Behind a rover's rear cross member stands a swivel caster, and this part ties the two together. The member is 20 mm square, with a slot along its top for M5 nuts; take the middle of its top as the datum. The caster's pivot is 45 mm behind it. Its 26 mm race has its top face 4 mm above the datum, with an M6 stem 16 mm long. The wheel trails by 13 mm and pushes up with 35 N. The same part must hold a stop switch where a standing person can press it, and a 5 mm warning lamp. The switch snaps into a 19.2 × 12.9 mm window in a 2 mm panel, and is 17 mm deep with its tags. Ten a year are needed, for dry indoor use.

The base is 26 mm wide and 10 mm thick, stepped up underneath to 6 mm over the caster's race. At that step 35 N acts on a 28 mm lever: 6 MPa on 26 × 6 mm. At the two screw holes the lever is 58 mm, and the 15 × 10 mm left there sees 8 MPa. The thinner end also leaves the M6 stem long enough for a washer and a lock nut.

Lips 4 mm deep grip both sides of the member with 0.15 mm of play. They keep the adapter from turning, so the two M5 screws, 14 mm apart, only have to clamp.

A bridge stands on the base for the switch and the lamp. Its 2 mm top suits the switch's catches. It is 28 mm above the datum, so the tags end 1 mm above the base.

The part is printed solid in PETG, lying on its side. The caster's load then runs along the layers, and only the switch's window needs a support.

The model, in build123d:

```python
"""Caster adapter. x = 0 is the middle of the rear cross member, and z = 0 its top."""

from build123d import *

M5_CLEAR = 5.5
M6_CLEAR = 6.6
PROFILE = 20
CLEARANCE = 24
REAR_X = 100
RAIL_UNDER = CLEARANCE + PROFILE
ROLLER_D = 40
CASTER_H = 48
TRAIL = 13
CASTER_GAP = 2
RACE_D = 26
CASTER_X = REAR_X + PROFILE / 2 + CASTER_GAP + ROLLER_D / 2 + TRAIL
ADAPTER_T, ADAPTER_W, ADAPTER_PITCH, ADAPTER_LIP, ADAPTER_LIP_H, ADAPTER_PLAY, ADAPTER_TIP, ADAPTER_CHAMFER = 10, 26, 14, 3, 4, 0.15, 10, 7
BRIDGE_X, BRIDGE_TOP, BRIDGE_WALL, BRIDGE_T = (109, 136), 72, 2, 2
STOP_X = 119
STOP_WINDOW = (19.2, 12.9)
LAMP_X = 130.5
LAMP_D = 5
CORNER, BOTTOM = (Align.MIN, Align.MIN, Align.MIN), (Align.CENTER, Align.CENTER, Align.MIN)


def slab(x, y, z, mode=Mode.ADD):
    """Adds or cuts a box between two values on each axis."""
    with Locations((min(x), min(y), min(z))):
        Box(abs(x[1] - x[0]), abs(y[1] - y[0]), abs(z[1] - z[0]), align=CORNER, mode=mode)


def rod(d, span, places=((0, 0),), plane=Plane.XY, mode=Mode.ADD):
    """Adds or cuts cylinders that stand square to a plane, between two heights over it."""
    with Locations(*[plane.location * Pos(u, v, min(span)) for u, v in places]):
        Cylinder(d / 2, abs(span[1] - span[0]), align=BOTTOM, mode=mode)


def hole(d, span, places=((0, 0),), plane=Plane.XY):
    rod(d, span, places, plane, Mode.SUBTRACT)


def both(half):
    return (-half, half)


seat, pivot, step = PROFILE / 2 + ADAPTER_PLAY, CASTER_X - REAR_X, CASTER_H - RAIL_UNDER
lip, race, tip = seat + ADAPTER_LIP, pivot - RACE_D / 2 - CASTER_GAP, pivot + ADAPTER_TIP
front, rear, top = BRIDGE_X[0] - REAR_X, BRIDGE_X[1] - REAR_X, BRIDGE_TOP - RAIL_UNDER
with BuildPart() as adapter:
    with BuildSketch(Plane.XZ) as side:
        Polygon((-lip, -ADAPTER_LIP_H), (-seat, -ADAPTER_LIP_H), (-seat, 0), (seat, 0), (seat, -ADAPTER_LIP_H), (lip, -ADAPTER_LIP_H), (lip + ADAPTER_LIP_H, 0),
                (race - step, 0), (race, step), (tip, step), (tip, ADAPTER_T), (rear, ADAPTER_T), (rear, top), (front, top), (front, ADAPTER_T), (-lip, ADAPTER_T), align=None)
        chamfer([v for v in side.vertices().group_by(Axis.Y)[0] if abs(v.X) < lip], 0.8)
        fillet(side.vertices().group_by(Axis.Y)[-1], 1.5)
        with Locations(((front + rear) / 2, ADAPTER_T)):
            Rectangle(rear - front - 2 * BRIDGE_WALL, top - BRIDGE_T - ADAPTER_T, align=(Align.CENTER, Align.MIN), mode=Mode.SUBTRACT)
    extrude(amount=ADAPTER_W / 2, both=True)
    chamfer(adapter.edges().filter_by(Axis.Z).group_by(Axis.X)[-1], ADAPTER_CHAMFER)
    hole(M5_CLEAR, (0, ADAPTER_T), [(0, y) for y in both(ADAPTER_PITCH / 2)])
    hole(M6_CLEAR, (step, ADAPTER_T), [(pivot, 0)])
    slab([STOP_X - REAR_X + x for x in both(STOP_WINDOW[1] / 2)], both(STOP_WINDOW[0] / 2), (top - BRIDGE_T, top), Mode.SUBTRACT)
    hole(LAMP_D + 0.2, (top - BRIDGE_T, top), [(LAMP_X - REAR_X, 0)])

result = adapter.part
```
